Conveyor legs, fence posts, sensor stands and gate posts of a board-handling machine all need a foot on a concrete floor, and one part should serve them all: 1,560 a year. The uprights are 50 mm square closed tubes or open channels up to 70 × 80 mm, which may stand 6 mm off the foot's centre. They are welded on and powder-coated with the foot. M12 wedge anchors with 24 mm washers hold it down. The worst load is a person pushing a fence post with 300 N at 1.2 m height.

One foot for every upright calls for a plain plate: S235, 140 × 140 × 12 mm, laser-cut with 8 mm corner radii. Two 14 mm anchor holes lie on a diagonal, 52 mm from both centrelines. There the washers still clear the corner of the largest channel when it stands 6 mm off centre.

The push makes 360 N m. If one anchor takes it all, 122 mm from the tipping edge, it pulls 2.95 kN. The nearest face of a 50 mm post is 27 mm away, so an 80 mm wide strip of plate sees 2,950 × 27 / (80 × 12² / 6) = 41 MPa.

A third 14 mm hole in the middle opens into the closed tubes and vents them during welding and oven curing.

CAD program (CadQuery, mm):

```python
"""Floor plate."""

import cadquery as cq

CLEAR = {4: 4.5, 5: 5.5, 6: 6.6, 8: 9, 10: 11, 12: 14, 16: 18}
FLOOR_PLATE, FLOOR_ANCHORS = (140, 140, 12), [(-52, -52), (52, 52)]
MIDDLE = [(0, 0)]


def plate(size, *patterns, r=5):
    """A flat plate on z = 0, with (diameter, places) patterns of holes."""
    p = cq.Workplane("XY").box(*size, centered=(True, True, False)).edges("|Z").fillet(r)
    for d, places in patterns:
        p = p.cut(cq.Workplane("XY").pushPoints(places).circle(d / 2).extrude(size[2]))
    return p


result = plate(FLOOR_PLATE, (CLEAR[12], FLOOR_ANCHORS + MIDDLE), r=8)
```
